Behind a servo motor's 60 mm square housing, its corners notched for the mounting bolts to leave 40 mm flats and 59.6 mm across the diagonals, sits an encoder that must stay dry under a hose at about 95 C, and this cover encloses it. From the housing's end face it goes over a 2.5 mm thick rim set in 1.2 mm from the outline, which passes 3.5 mm inside the centres of the cover's screws and reaches the outline in an ear round each of its own, closes a gasket to 0.9 mm on that rim, uses M3 threads at (-17, 26.3) mm, seen from behind, turned by quarters, and clears 5.6 mm screw heads, 4.9 mm high, at (17, 26.3) mm turned likewise; the encoder is 50 mm across up to 8 mm from that face, 40 mm across above that with its plug, and 28.4 mm high in all, with looped wires above it, and the cover may be 40 mm long. On top, 23.2 mm back, it seats a lead clamp 23 mm wide with 2.5 mm tapping screws 6 mm ahead at the right, seen from behind, and 6 mm behind at the left, each 7.8 mm off centre and reaching 8 mm down, and passes a 7 x 3 mm plug 26.4 mm back; 60,000 a year.

A deep closed box with ports and bosses, in this number, is a moulding. This glass-filled PBT keeps enough stiffness at 95 C and is flame retardant. The cap is 34 mm long with 2.6 mm walls and a 2 mm end.

The gasket's squeeze must not depend on screw torque. So a thin skirt, open only at the rim's four ears, passes outside the rim and lands on the housing, and a step 3.4 mm up leaves exactly 0.9 mm over the 2.5 mm rim.

The cap's own screws sit in notches 6.5 mm deep, open to the side. The other four bosses only cover screw heads, so they are cored almost to the end to avoid thick plastic. Half a degree of draft would tilt the clamp's seat, so a 23 mm strip on top is kept square and formed by a slide, with its three holes. Ribs under it take the tapping screws in holes 8.5 mm deep. The 8 mm wire hole passes the plug's 7.6 mm diagonal.

The model, in CadQuery:

```python
"""Rear cap. z runs back from the housing's end face, and y is up.
LENGTH, HOUSING_X and CLAMP_X count from the motor's mounting face, 132.8 mm ahead of that end face."""

from math import cos, radians, sin, sqrt, tan
import cadquery as cq

LENGTH = 166.8
FRAME = 60
SHELF = 40
DIAGONAL = 59.6
EDGE_R = 2
CHANNEL_R = 1
PORT = (17, 26.3)
EDGE_BREAK = 0.3
CAST_R = 1
HOUSING_X = 132.8
RIM_T, RIM_INSET, RIM_PLAY, NOTCH_BASE = 2.5, 1.2, 0.2, 2.3
LAND_R = 0.8
CAP_L = LENGTH - HOUSING_X
CAP_WALL, CAP_END_T, CAP_EDGE_R, MOULD_DRAFT = 2.6, 2, 0.8, 0.5
CAP_NOTCH, CAP_NOTCH_DEPTH, NOTCH_R = 3.6, 6.5, 3.3
HEAD_NOTCH, HEAD_NOTCH_DEPTH = 3.6, 5.6
CAP_HOLE = 3.8
GASKET_SQUEEZED = 0.9
CLAMP_RIB_W, CLAMP_RIB_AT, PILOT_HOLE = 5, 20.5, 2.1
CORE_HOLE_D = 8  # passes the board's plug
CLAMP_X = 156
CLAMP_W = 23
CLAMP_SCREW = (6, 7.8)
CORE_HOLE_AT = 3.2


def polar(r, angle):
    return r * cos(radians(angle)), r * sin(radians(angle))


def turned(corner, angle):
    """The corner (x, y, ...) turned about the origin."""
    (x, y, *rest), (c, s) = corner, polar(1, angle)
    return x * c - y * s, x * s + y * c, *rest


def around(corners, count):
    """The corners repeated evenly about the origin."""
    return [turned(corner, 360 * k / count) for k in range(count) for corner in corners]


BODY_PORTS = around([PORT], 4)
CAP_PORTS = around([(-PORT[0], PORT[1])], 4)
CLAMP_SCREWS = around([(-CLAMP_SCREW[0], CLAMP_SCREW[1])], 2)


def outline(corners):
    """A closed wire through corners (x, y, radius)."""
    points = [cq.Vector(x, y) for x, y, _ in corners]
    wire = cq.Workplane("XY")
    for i, (x, y, r) in enumerate(corners):
        corner = points[i]
        back = (points[i - 1] - corner).normalized()
        ahead = (points[(i + 1) % len(points)] - corner).normalized()
        half = back.getAngle(ahead) / 2
        start = corner + back * (r / tan(half))
        middle = corner + (back + ahead).normalized() * (r / sin(half) - r)
        end = corner + ahead * (r / tan(half))
        wire = wire.lineTo(start.x, start.y) if i else wire.moveTo(start.x, start.y)
        wire = wire.threePointArc((middle.x, middle.y), (end.x, end.y))
    return wire.close()


def drafted_pin(d, depth, start, way):
    """A round pin from start along the vector way, which narrows by the mould's draft as it goes."""
    return cq.Workplane(
        obj=cq.Solid.makeCone(d / 2, d / 2 - depth * tan(radians(MOULD_DRAFT)), depth, cq.Vector(*start), cq.Vector(*way))
    )


def frame_corners():
    """Section of the housing."""
    flat, shelf = FRAME / 2, SHELF / 2
    root = DIAGONAL / sqrt(2) - shelf
    return around([(flat, shelf, EDGE_R), (root, shelf, CHANNEL_R), (shelf, root, CHANNEL_R), (shelf, flat, EDGE_R)], 4)


def land_corners(inset):
    """The line that runs inside the wall of the cap and round its eight screw ports."""
    flat, notch = FRAME / 2 - inset, NOTCH_BASE + inset
    near, far = PORT[0] - notch, PORT[1] - notch
    root = (DIAGONAL / 2 - inset) * sqrt(2) - far
    half = [(flat, near, LAND_R), (far, near, min(notch - EDGE_BREAK, CAP_NOTCH)), (far, root, LAND_R)]
    return around(half + [(y, x, r) for x, y, r in reversed(half)], 4)


def port_notches(ports, half, radius):
    """A notch round each port, open to the flat and to the channel."""
    centres = [(x + (5 - half) * x / abs(x), y + (5 - half) * y / abs(y)) for x, y in ports]
    return cq.Sketch().push(centres).rect(10, 10).reset().vertices().fillet(radius)


CAP_STEP = RIM_T + GASKET_SQUEEZED


def cap_room():
    """All that the core forms inside the cap."""
    room = (
        outline(land_corners(CAP_WALL))
        .extrude(CAP_L - CAP_END_T, taper=MOULD_DRAFT)
        .faces(">Z")
        .edges()
        .fillet(CAST_R / 2)
        .union(outline(land_corners(RIM_INSET - RIM_PLAY)).extrude(CAP_STEP, taper=MOULD_DRAFT))
    )
    for x, y in CLAMP_SCREWS:
        start = CLAMP_X + x - HOUSING_X - CLAMP_RIB_W / 2
        rib = (
            cq.Workplane("XY", origin=(y, CLAMP_RIB_AT + FRAME / 8, start))
            .placeSketch(cq.Sketch().rect(CLAMP_RIB_W, FRAME / 4).vertices().fillet(1))
            .extrude(CAP_L - start, taper=-MOULD_DRAFT)
        )
        room = room.cut(rib)
    room = room.union(
        cq.Workplane("XY")
        .placeSketch(port_notches(BODY_PORTS, HEAD_NOTCH, NOTCH_R))
        .extrude(HEAD_NOTCH_DEPTH, taper=2 * MOULD_DRAFT)
    )
    for ports, depth in ((BODY_PORTS, CAP_L - CAP_END_T), (CAP_PORTS, CAP_L - CAP_NOTCH_DEPTH)):
        for x, y in ports:
            room = room.union(drafted_pin(CAP_HOLE, depth, (x, y, 0), (0, 0, 1)))
    return room


cap = (
    outline(frame_corners())
    .extrude(CAP_L, taper=MOULD_DRAFT)
    .faces(">Z")
    .edges()
    .fillet(CAP_EDGE_R)
    .cut(
        cq.Workplane("XY", origin=(0, 0, CAP_L))
        .placeSketch(port_notches(CAP_PORTS, CAP_NOTCH, NOTCH_R))
        .extrude(-CAP_NOTCH_DEPTH, taper=2 * MOULD_DRAFT)
    )
    .union(
        cq.Workplane("XY", origin=(0, FRAME / 2 - CAP_END_T / 2, 0))
        .rect(CLAMP_W, CAP_END_T)
        .extrude(CAP_L - CAP_EDGE_R / 2)
    )
    .cut(cap_room())
)

# Two pilot holes for the clamp's screws and the way for the encoder's cores.
for x, y, d, depth in [
    (CORE_HOLE_AT, 0, CORE_HOLE_D, 2 * CAP_WALL),
    *[(x, y, PILOT_HOLE, FRAME / 2 - CLAMP_RIB_AT - 1) for x, y in CLAMP_SCREWS],
]:
    cap = cap.cut(drafted_pin(d, depth, (y, FRAME / 2, CLAMP_X + x - HOUSING_X), (0, -1, 0)))

result = cap
```
